The right wing of a small plane is a hollow foam shell that is open below, and this part closes it between the root and a boom. From the root's leading edge, the opening runs aft from 10 to 183 mm at the root and from 26 to 182 mm at its outer end, 126 mm further out, where the boom's saddle begins. The shell offers a ledge 2.5 mm wide at front and rear, 3.2 mm above the wing's underside, and foam ribs at both ends and 62 mm out. An aluminium cover of 52 × 72 × 0.6 mm, long side spanwise, lies flush in this part, centred 95 mm aft and 62 mm out; the electronics and vents on it need 35 × 61 mm clear. The middle rib leaves a gap of 43 mm for them, and up to 29.5 mm fore and aft of the cover's centre it stands 0.6 mm higher than the ledge. Air presses with 200 Pa in cruise, and 4,000 aircraft are built a year.

At 200 Pa the whole skin carries only about 4 N, so mass and fit decide. Bead foam of the shell's own kind glues well to it and moves with it in heat, and one mould gives the curved front edge and the recesses directly.

The skin is 3.2 mm thick, which fills the rebate flush, with 0.1 mm of play at the edge for glue. Its front edge rises about 2 mm with the wing's section.

The cover gets a seat 0.6 mm deep with 0.2 mm of play round it. Inside that, a window of 44 × 64 mm clears the electronics and vents and leaves a 4 mm ledge for the cover to stick to. The seat would thin the foam to 2.6 mm just where the cover is peeled off, so a pad on the inside brings it back to 3.2 mm. Seat and window lean 3.5 degrees, so that the mould's halves can shut there without scraping.

The part in build123d (millimetres):

```python
"""Inner skin right.

x runs aft, y to the right and z up. The root's leading edge is at x = 305, y = 62, and the wing's flat underside at z = 89.
The left skin is drawn first, at -y, and then mirrored.
"""

import math
from functools import cache
from itertools import accumulate
from build123d import *

SPAN = 1200
DRAFT = 1.5
SHUT_DRAFT = 3.5
FOAM_WALL = 3.3  # skins and webs of fuselage, hatches and wings
SEAM = 0.3  # play round hatches and covers, less what the draft takes
EDGE = 3  # trailing edges
WING = [(62, 305, 505, 89, 27), (215, 326, 503, 89, 27), (380, 348, 501, 91.5, 24.5), (500, 365, 499, 94, 19.5),
        (540, 379, 498, 95, 15.5), (572, 418, 497, 97.5, 11), (592, 457, 496, 100.5, 6.5), (SPAN / 2, 480, 496, 102, 3.5)]
CLARK_Y = [(1, 0), (0.85, 0.34), (0.7, 0.62), (0.5, 0.9), (0.3, 1), (0.15, 0.91), (0.05, 0.675), (0.0125, 0.465), (0, 0.3),
           (0.0125, 0.165), (0.05, 0.08), (0.12, 0.025), (0.22, 0)]
ROOT, WING_Z = WING[0][0], WING[0][3]
SPAR_Z = 101
MAIN_SPAR = (365, 10, 330)
BAY_COVER_X, BAY_COVER_Y, BAY_COVER_L, BAY_COVER_W, BAY_COVER_T, BAY_COVER_R, BAY_COVER_LAP = 400, 124, 52, 72, 0.6, 4, 4
SKIN_T = 3.2
SKIN_FRONT = [(315, ROOT - 3), (335, 215), (356, 380), (372, 500), (388, 540), (411, 560)]  # x, y
SKIN_BACK = [(460, 560), (460, 279), (486, 279), (488, ROOT - 3)]  # x, y
SPAR_BED = (300, 374, MAIN_SPAR[2] - 20, MAIN_SPAR[2])  # foam from the nose round the main spar's end: x0, x1, y0, y1
SPAR_SEAT = 1.2  # a tongue on the outer skin cradles that end this deep
AILERON = Location((465, -400, 97.6), (-1, 0, 0))
AILERON_SPAN = (-130, 115)
HINGE_BACK = 1.6
PUSHROD_L = 66
BLISTER_L = 60
BLISTER_W = 47
BLISTER_Y = 15
BLISTER_SEAT = 4.5
BOOM_Y = 197
BOOM_Z = 86.5
GLUE_GAP = 0.1
SADDLE_X0 = 324
SADDLE_D = 17
FAIRING = [(SADDLE_X0, 14, 72.5), (430, 14, 72.5), (475, 13, 73.5), (503, 10.5, 76)]  # x, half width, keel


def oblong(u0, u1, v0, v1):
    return [(u0, v0), (u1, v0), (u1, v1), (u0, v1)]


def prism(plane, outline, depth, draft=DRAFT, radius=0):
    """A drafted extrusion of a polygon: the steel that forms a pocket."""
    with BuildPart() as steel:
        with BuildSketch(plane) as sketch:
            with BuildLine():
                Polyline(outline, close=True)
            make_face()
            if radius:
                fillet(sketch.vertices(), radius)
        extrude(amount=depth, dir=plane.z_dir, taper=draft)
    return steel.part


def faired(rows, count):
    """Stations at even steps, on curves that pass through the given ones without overshoot."""
    steps = [math.hypot(b[0] - a[0], max(abs(v - u) for u, v in zip(a[1:], b[1:]))) for a, b in zip(rows, rows[1:])]
    rates = [[(v - u) / h for u, v in zip(a, b)] for a, b, h in zip(rows, rows[1:], steps)]
    slopes = [rates[0], *([2 * p * q / (p + q) if p * q > 0 else 0 for p, q in zip(a, b)] for a, b in zip(rates, rates[1:])), rates[-1]]
    out = []
    for i in range(count):
        s, k = i * sum(steps) / (count - 1), 0
        while k < len(steps) - 1 and s > steps[k]:
            s, k = s - steps[k], k + 1
        t, h = s / steps[k], steps[k]
        out.append([(1 + 2 * t) * (1 - t) ** 2 * a + t * (1 - t) ** 2 * h * p + t * t * (3 - 2 * t) * b + t * t * (t - 1) * h * q
                    for a, b, p, q in zip(rows[k], rows[k + 1], slopes[k], slopes[k + 1])])
    return out


def foil_spline(points, foil, slender):
    return Edge.make_spline(points, parameters=[0, *accumulate(math.hypot(b[0] - a[0], (b[1] - a[1]) * slender) ** 0.5 for a, b in zip(foil, foil[1:]))])


def wing_section(y, nose, tail, z, thick):
    """A flat-bottomed Clark Y section."""
    front = CLARK_Y.index(min(CLARK_Y))
    points = [Vector(nose + (tail - nose) * u, -y, z + thick * v + EDGE * u * u * (k < front)) for k, (u, v) in enumerate(CLARK_Y)]
    return Face(Wire([foil_spline(points, CLARK_Y, 0.11), Edge.make_line(points[-1], (tail, -y, z)), Edge.make_line((tail, -y, z), points[0])]))


def lofted(sections, ruled=False):
    with BuildPart() as skin:
        loft(sections, ruled=ruled)
    return skin.part


def across(y):
    """Side view at that distance left of the centre line, looking outward."""
    return Plane.XZ.offset(y)


def spanwise(y):
    """Side view in a control surface's frame, looking toward the tip."""
    return Plane.XZ.offset(-y)


def surface_gap(span):
    """The cut-out for a control surface."""
    return prism(spanwise(span[1] + 1), [(-HINGE_BACK, 0), (-HINGE_BACK - 0.4, 16), (70, 16), (70, -16), (-HINGE_BACK - 0.4, -16)], span[1] - span[0] + 2, 0)


@cache
def wing_skin():
    return lofted([wing_section(*row) for row in faired(WING, 36)])


@cache
def long_wing():
    """The skin, run on past the root."""
    return Pos(0, 4, 0) * wing_skin()


def along_boom(x):
    return Plane((x, -BOOM_Y, BOOM_Z), (0, 1, 0), (1, 0, 0))


@cache
def wing_blank():
    """The skin with the nose of the boom's pod, less the aileron."""
    with BuildPart() as pod:
        with BuildSketch(along_boom(SADDLE_X0)):
            Circle(FAIRING[0][1])
        extrude(amount=34)
        split(bisect_by=Plane.XY.offset(WING_Z))
    with BuildPart() as wing:
        add(wing_skin())
        add(pod.part)
        add(AILERON * surface_gap(AILERON_SPAN), mode=Mode.SUBTRACT)
    return wing.part


def under_wing(outline, lift=0.0, inset=0.0):
    """All beneath the wing's underside, raised by lift, within that outline of x and y."""
    with BuildPart() as room:
        with BuildSketch(Plane.XY.offset(WING_Z - 2)):
            with BuildLine():
                Polyline([(x, -y) for x, y in outline], close=True)
            make_face()
            if inset:
                offset(amount=-inset, kind=Kind.INTERSECTION)
        extrude(amount=16, dir=(0, 0, 1))
        add(Pos(0, 0, lift) * long_wing(), mode=Mode.SUBTRACT)
    return room.solids().sort_by(Axis.Z)[0]


def bay_cover_outline(over):
    length, width = BAY_COVER_L / 2 + over, BAY_COVER_W / 2 + over
    return oblong(BAY_COVER_X - length, BAY_COVER_X + length, -BAY_COVER_Y - width, -BAY_COVER_Y + width)


def skin_pads(over=0.0):
    """The skins are thicker behind the seats of the bay's and the servo's cover."""
    x, length, width = -PUSHROD_L, BLISTER_L / 2 + FOAM_WALL + over, BLISTER_W / 2 + FOAM_WALL + over
    return [prism(Plane.XY.offset(WING_Z + BAY_COVER_T), bay_cover_outline(FOAM_WALL + over), SKIN_T, radius=BAY_COVER_R + FOAM_WALL),
            AILERON * prism(Plane.XY.offset(-BLISTER_SEAT - 0.5), oblong(x - length, x + length, BLISTER_Y - width, BLISTER_Y + width), SKIN_T + 0.5, radius=12)]


def spar_tongue():
    """It closes the channel in the main spar's bed, and bears under the spar against the wing's lift."""
    (x, d, _), (y0, y1), drop = MAIN_SPAR, SPAR_BED[2:], 9
    half = d / 2 + drop * math.tan(math.radians(SHUT_DRAFT))
    with BuildPart() as tongue:
        add(prism(Plane.XY.offset(SPAR_Z - drop), oblong(x - half, x + half, -y1, -y0), drop - d / 2 + SPAR_SEAT, SHUT_DRAFT))
        with BuildSketch(across(y0)):
            with Locations((x, SPAR_Z)):
                Circle((d + GLUE_GAP) / 2)
        extrude(amount=y1 - y0, mode=Mode.SUBTRACT)
    return tongue.part


@cache
def lower_skins():
    """The wing's underside within its rebate, inside and outside the boom."""
    with BuildPart() as skins:
        add(under_wing([*SKIN_FRONT, *SKIN_BACK], SKIN_T, GLUE_GAP))
        add(wing_blank(), mode=Mode.INTERSECT)
        add([*skin_pads(), spar_tongue()])
        add(prism(Plane.XY.offset(WING_Z - 4), oblong(300, 510, -BOOM_Y - SADDLE_D / 2 - 0.5, -BOOM_Y + SADDLE_D / 2 + 0.5), 12, 0), mode=Mode.SUBTRACT)
    return skins.solids().sort_by(Axis.Y, reverse=True)


def inner_skin_pockets():
    """The bay cover's seat, and its window."""
    return [prism(Plane.XY.offset(WING_Z - 1), bay_cover_outline(over), 1 + depth, SHUT_DRAFT, BAY_COVER_R)
            for over, depth in ((SEAM, BAY_COVER_T), (-BAY_COVER_LAP, SKIN_T + 1))]


def make_inner_skin_left():
    with BuildPart() as skin:
        add(lower_skins()[0])
        add(inner_skin_pockets(), mode=Mode.SUBTRACT)
    return skin.part


piece = make_inner_skin_left()

with BuildPart() as other:
    add(mirror(piece, Plane.XZ, mode=Mode.PRIVATE))

result = other.part
```
